- Driven spur gear at the rear end of a robot wrist's innermost shaft.
- Pinion: module 2, 27 teeth, 18 mm wide, on a parallel axis 75 mm away.
- Shaft: 20 mm, solid, with a 6 x 6 x 14 mm key that stands 2.4 mm above its surface.
- Thrust washers of 35 mm outside diameter face the gear on both sides, 18.5 mm apart.
- Torque: 22.5 N m at the peak, in both directions, at about 2,240 rpm.
- It runs in a closed grease room and must not shift on the shaft.
- Yearly need: 60.

At 75 mm centres, a 27-tooth pinion of module 2 leaves 48 teeth. The gear is 18 mm wide, which fits between the washers with 0.5 mm to spare. Both faces stay flat, without a boss.

The tooth force is 22.5 / 0.048 = 469 N, or about 33 MPa at the root, so bending is mild. The pitch line runs at 11 m/s, however, and wear and noise matter there. I therefore hob it in 16MnCr5, case-harden it, grind the bore, and have the flanks honed true to that bore. The hob leaves 0.03 mm on each flank for this.

The bore is 0.04 mm smaller than the shaft, and the gear goes on hot. Heat alone is not enough: at 170 °C the bore opens by only 0.035 mm, and much more heat would soften the case-hardened teeth. The shaft's end is therefore chilled in liquid nitrogen, which takes about 0.038 mm off it and leaves some 0.03 mm of clearance. Keyway and lead-ins leave 966 mm² of the bore to grip. The grip is nominally 200 MPa x 0.12 x 966 mm² x 10 mm = 232 N m, far above the load, which stops the gear from creeping. The broached keyway clears the key's top by 0.4 mm.

CAD program (FreeCAD, mm):

```python
"""J6 gear."""

import math
import FreeCAD as App
import Part
from FreeCAD import Vector

KEYWAY = {6: 2.8, 10: 3.3, 14: 3.8}  # DIN 6885: depth in the hub for each width of key


def shrink(d):
    """Interference of a hub or housing that goes on hot: twice the scatter of its ground or bored fit."""
    return round(min(0.032 + d / 2000, 0.09), 2)


BACKLASH = 0.1
module, teeth, width = 2, 48, 18
shaft, key = 20, 6


def gear_outline(module, teeth, backlash=BACKLASH, addendum=1):
    """Involute teeth of 20 degrees, the first on +x."""
    pitch = module * teeth / 2
    base, root, tip = pitch * math.cos(math.radians(20)), pitch - 1.25 * module, pitch + addendum * module

    def involute(r):
        return math.sqrt(max((r / base) ** 2 - 1, 0)) - math.acos(min(base / r, 1))

    def half(r):
        return (math.pi * module / 2 - backlash) / (2 * pitch) + involute(pitch) - involute(r)

    def at(r, a):
        return Vector(r * math.cos(a), r * math.sin(a), 0)

    def flank(a, s):
        curve = Part.BSplineCurve()
        curve.interpolate([at(r, a + s * half(r)) for r in (root + (tip - root) * f for f in (0, 0.12, 0.35, 0.65, 1))])
        return curve.toShape()

    edges = []
    for k in range(teeth):
        a, b = (2 * math.pi * n / teeth for n in (k, k + 1))
        edges.append(flank(a, -1))
        edges.append(Part.Arc(at(tip, a - half(tip)), at(tip, a), at(tip, a + half(tip))).toShape())
        edges.append(flank(a, 1))
        edges.append(Part.Arc(at(root, a + half(root)), at(root, (a + b) / 2), at(root, b - half(root))).toShape())
    return Part.Face(Part.Wire(edges))


gear = gear_outline(module, teeth).extrude(Vector(0, 0, width))

# The bore from end to end, with its lead-ins
bore = round(shaft - shrink(shaft), 2)
profile = Part.makePolygon([
    Vector(0, 0, 0),
    Vector((bore + 1) / 2, 0, 0),
    Vector(bore / 2, 0, 0.5),
    Vector(bore / 2, 0, width - 0.5),
    Vector((bore + 1) / 2, 0, width),
    Vector(0, 0, width),
    Vector(0, 0, 0),
])
hub = Part.Face(profile).revolve(Vector(0, 0, 0), Vector(0, 0, 1), 360)
keyway = Part.makeBox(shaft / 2 + KEYWAY[key], key, width, Vector(0, -key / 2, 0))

result = gear.cut(hub).cut(keyway)
Part.show(result)
```
